A talking bust needs a front cover that lets sound out and in, leaves the camera its view and comes off without unplugging anything. Ten a year. Heights are from the bust's underside, depths forward from its vertical axis.

- The body is a doubly curved oval. At 64 mm high it is 270 mm wide and its front is 126 mm forward.
- Its opening is 202.8 × 84.8 mm with 31.4 mm corners, centred 64 mm high. A ledge lies 2.8 mm under the surface.
- Two notches in the body, 3.5 mm wide at ±53 mm, run from 13 to 26 mm high through the opening's lower edge and the ledge, so that a blade gets behind the cover.
- Behind are two loudspeakers with 47 mm sound openings, at ±44 mm, 55 mm high, on a face 89 mm forward.
- Two microphones sit at ±88 mm, 64 mm high, on faces 85.5 mm forward, with 10 mm seals.
- All four have foam seals that need a 2 mm gap.
- Two 6 × 3 mm magnets face forward at 36 and 62 mm high on the middle line, 89 mm forward.
- A camera window, 70 × 21 mm, fills the middle of the top edge.

The outer face must continue a double curve, and ten a year don't pay for a mould, so the panel is powder-printed in PA12 and painted. It is 2.5 mm thick and 202 × 84 mm, which leaves 0.4 mm of play all round.

In front of each loudspeaker a collar, 47 mm inside and 52 mm outside, reaches back to 2 mm from the face round the speaker's opening. It closes on the foam, so sound leaves forward and not into the body. Inside it are 91 holes of 3 mm at 4.2 mm pitch, which open 37% of the circle.

Two 10 mm posts with 3.5 mm holes do the same for the microphones and keep them apart from the speakers.

Two more posts on the middle line hold magnets in 6.3 mm seats. They replace screws and leave the face clean. The top edge is cut out for the window, with 0.1 mm for glue. No wire ends on the panel, so once a blade has levered it off its magnets it is free.

The model, in FreeCAD:

```python
"""Chest panel. Held by two magnets and levered out at the notches; it carries no lead. Its collars close on the gaskets of speakers and microphones."""

import math
import FreeCAD as App
import Part
from FreeCAD import Vector

GLUE = 0.1
FOAM_SET = 2
SHELL_T = 2.5
COLLAR_Z = 152
TORSO_Y = -6
TORSO_ROWS = [  # height, half width, half depth, middle
    (-4, 106, 91, TORSO_Y), (0, 112, 97, TORSO_Y), (10, 122, 107, TORSO_Y), (21, 128, 113, TORSO_Y), (39, 133, 118, TORSO_Y),
    (64, 135, 120, TORSO_Y), (82, 134, 119, TORSO_Y), (99, 131, 116, TORSO_Y), (112, 127, 112, TORSO_Y), (119, 123, 108, TORSO_Y),
    (124, 117, 104, TORSO_Y), (138, 96, 90, -3), (COLLAR_Z, 75, 75, 0), (157, 67, 69, 1)]
PANEL_W, PANEL_H, PANEL_R, PANEL_Z = 202, 84, 31, 64
WINDOW_W, WINDOW_H, WINDOW_R = 70, 21, 3  # it runs up to the panel's edge
BAFFLE_Y = -86.5
BAFFLE_T = 2.5
SPEAKER_X = 44
SPEAKER_Z = 55
SOUND_D, SOUND_WALL, SOUND_HOLE, SOUND_PITCH, SOUND_RINGS = 47, 2.5, 3, 4.2, 5  # the closed way from each speaker to its holes
MIC_BOSS = 10
MIC_WAY = 3.5
PANEL_POST_Z, MIC_X, MIC_Y = [36, 62], 88, -87.5
MAGNET_SEAT = (6.3, 3)  # for discs of 6 x 3
Y = Vector(0, 1, 0)


def sin(a):
    return math.sin(math.radians(a))


def cos(a):
    return math.cos(math.radians(a))


def rods(points, way, d, length):
    """Round bosses that run from each point along a direction."""
    return [Part.makeCylinder(d / 2, length, p, way) for p in points]


def between(rows, at, keys):
    """The row at a place, on curves that pass through the given rows and never overshoot them."""
    rates = [[(v - u) / (t - s) for u, v in zip(a, b)] for a, b, s, t in zip(rows, rows[1:], keys, keys[1:])]
    slopes = [rates[0], *([2 * p * q / (p + q) if p * q > 0 else 0 for p, q in zip(a, b)] for a, b in zip(rates, rates[1:])), rates[-1]]
    k = min(max(sum(key <= at for key in keys) - 1, 0), len(rows) - 2)
    h = keys[k + 1] - keys[k]
    t = min(max((at - keys[k]) / h, 0), 1)
    return [(1 + 2 * t) * (1 - t) ** 2 * a + t * (1 - t) ** 2 * h * p + t * t * (3 - 2 * t) * b + t * t * (t - 1) * h * q
            for a, b, p, q in zip(rows[k], rows[k + 1], slopes[k], slopes[k + 1])]


def even(rows, count, column):
    """Rows at even steps along the outline that one column draws."""
    run = [0]
    for a, b in zip(rows, rows[1:]):
        run.append(run[-1] + math.hypot(b[0] - a[0], b[column] - a[column]))
    return [between(rows, run[-1] * k / (count - 1), run) for k in range(count)]


def skin(rings, inset=0):
    """A smooth solid through rings of points, or through the rings that lie so far inside them."""
    wires = []
    for j, ring in enumerate(rings):
        below, above = rings[max(j - 1, 0)], rings[min(j + 1, len(rings) - 1)]
        points = []
        for i, p in enumerate(ring):
            normal = (ring[(i + 1) % len(ring)] - ring[i - 1]).cross(above[i] - below[i])
            normal.normalize()
            points.append(p - normal * inset)
        if j in (0, len(rings) - 1):
            z = sum(q.z for q in points) / len(points)
            points = [Vector(p.x, p.y, z) for p in points]
        curve = Part.BSplineCurve()
        curve.interpolate(Points=points, PeriodicFlag=True, Parameters=[float(i) for i in range(len(points) + 1)])
        wires.append(Part.Wire([curve.toShape()]))
    return Part.makeLoft(wires, True, False, False, 8)


def torso_body(inset=0):
    turns = [360 * k / 24 for k in range(24)]
    return skin([[Vector(-a * sin(t), y + b * cos(t), z) for t in turns] for z, a, b, y in even(TORSO_ROWS, 30, 1)], inset)


def chest_opening(w, h, r, z):
    room = Part.makeBox(w, 80, h, Vector(-w / 2, -140, z - h / 2))
    return room.makeFillet(r, [e for e in room.Edges if e.BoundBox.YLength > 1])


def panel_opening(play):
    return chest_opening(PANEL_W + 2 * play, PANEL_H + 2 * play, PANEL_R + play, PANEL_Z)


def window_opening(play):
    return chest_opening(WINDOW_W + 2 * play, 2 * (WINDOW_H + play), WINDOW_R + play, PANEL_Z + PANEL_H / 2)


PANEL_MAGNET_AT = [Vector(0, BAFFLE_Y - BAFFLE_T, z) for z in PANEL_POST_Z]
SPEAKER_AT = [Vector(side * SPEAKER_X, BAFFLE_Y - BAFFLE_T, SPEAKER_Z) for side in (-1, 1)]
MIC_AT = [Vector(side * MIC_X, MIC_Y + FOAM_SET, PANEL_Z) for side in (-1, 1)]

collars, ears = [[p - Y * FOAM_SET for p in places] for places in (SPEAKER_AT, MIC_AT)]
rings = range(-SOUND_RINGS, SOUND_RINGS + 1)
sound = [Vector(i + j / 2, 0, j * sin(60)) * SOUND_PITCH for j in rings for i in rings if i + j in rings]

inside = rods(PANEL_MAGNET_AT, -Y, 10, 50)
inside += rods(ears, -Y, MIC_BOSS, 40)
inside += [outer.cut(bore) for outer, bore in zip(rods(collars, -Y, SOUND_D + 2 * SOUND_WALL, 50), rods(collars, -Y, SOUND_D, 50))]
core = torso_body(1)
inside = [boss.common(core) for boss in inside]

panel = torso_body().common(panel_opening(0))
panel = panel.cut(torso_body(SHELL_T))
panel = panel.fuse(inside).removeSplitter()
panel = panel.cut(window_opening(GLUE))
holes = rods(PANEL_MAGNET_AT, -Y, *MAGNET_SEAT)
holes += rods(ears, -Y, MIC_WAY, 20)
holes += rods([middle + p for middle in collars for p in sound], -Y, SOUND_HOLE, 60)
panel = panel.cut(holes)

result = panel
Part.show(result)
```
